A hospital robot's push handle is a bow that ends at both sides of a round plastic body. The plastic can't carry it. Design the anchor inside the body for one end; two per robot, 800 a year.

Datum: the body's axis, at the top of an aluminium roof plate, with x rearward and y sideways.

- The roof plate has M5 threads at (37, 180) and (85, 180).
- The handle stands on two steel sleeves, 14.97 mm in diameter, pointing sideways at x = 52 and 70, 17.5 above the plate. They enter from outside and end at y = 190.3.
- An M5 screw runs through each sleeve and reaches 8.5 mm beyond its end.
- The cover's inside radius is 217. It slides off rearward, and a strip inside its front edge, which reaches in to y = 213.5, must pass the anchor. Keep y above 155 for cables.

People lean on the handle's middle, at x = 285, with 300 N, or push forward with 150 N. Half goes to each end. The handle has to come off from outside.

Half of 300 N acts 224 mm behind the sleeves' midpoint. Over their 18 mm spacing that makes 150 × 224/18 + 75 = 1.94 kN on the rear sleeve. Fits must carry this, not screw friction, so the block is milled from 6061-T6 bar.

It is 62 mm long and 35 mm high, and starts at y = 164. Outside it mostly follows a radius of 216, 1 mm short of the cover, to hold the sleeves as far out as possible. At its front end a flat at y = 212.2 lets the cover's strip pass. The 15 mm bores have flat bottoms at y = 190.3 and grip 19 mm of the front sleeve and 14 mm of the rear one. Behind each is an M5 thread 12 mm deep, so the handle's screws work from outside.

Two 5.5 mm holes, 48 mm apart, take long screws into the roof plate. As the block tries to tip over its rear edge, the forward one pulls with about 520 N.

The part in OpenSCAD (millimetres):

```openscad
// Handle block. z = 0 is the height of the sleeves' axes, 17.5 above the top of the roof plate.

$fn = 96;
eps = 0.01;

PITCH_5 = 0.8;
CLEAR_5 = 5.5;
WALL = 3;
COLUMN_R = 220;
STRIP_W = 30;
STRIP_Y = sqrt(pow(COLUMN_R - WALL, 2) - pow(STRIP_W / 2, 2)) - WALL;
FRAME_Y = STRIP_Y - 0.3;
HANDLE_T = 12.7;
HANDLE_Y = 236;
HANDLE_SCREWS = [52, 70];
BLOCK_H = 35;
BLOCK_X = 30;
BLOCK_L = 62;
BLOCK_Y = 164;
BLOCK_HOLES = [[37, 180], [85, 180]];
BLOCK_GAP = 1;
STAY_D = 15;
STAY_L = 33;
STAY_THREAD = 12;
STAY_Y = HANDLE_Y - HANDLE_T - STAY_L;


// Blind tapped hole down from z = 0, drilled three pitches deeper than its thread.
module tapped(size, pitch, depth) {
    translate([0, 0, -depth])
        cylinder(d = size, h = depth + eps);
    translate([0, 0, -depth - 3 * pitch])
        cylinder(d = size - pitch, h = depth + 3 * pitch + eps);
}


module block() {
    difference() {
        intersection() {
            translate([BLOCK_X, BLOCK_Y, -BLOCK_H / 2])
                cube([BLOCK_L, FRAME_Y - BLOCK_GAP - BLOCK_Y, BLOCK_H]);
            cylinder(r = COLUMN_R - WALL - BLOCK_GAP, h = 2 * BLOCK_H, center = true, $fn = 720);
        }

        for (spot = BLOCK_HOLES)
            translate(spot)
                cylinder(d = CLEAR_5, h = BLOCK_H + 2, center = true);

        for (x = HANDLE_SCREWS)
            translate([x, STAY_Y, 0])
                rotate([-90, 0, 0]) {
                    cylinder(d = STAY_D, h = STAY_L);
                    tapped(5, PITCH_5, STAY_THREAD);
                }
    }
}

block();
```
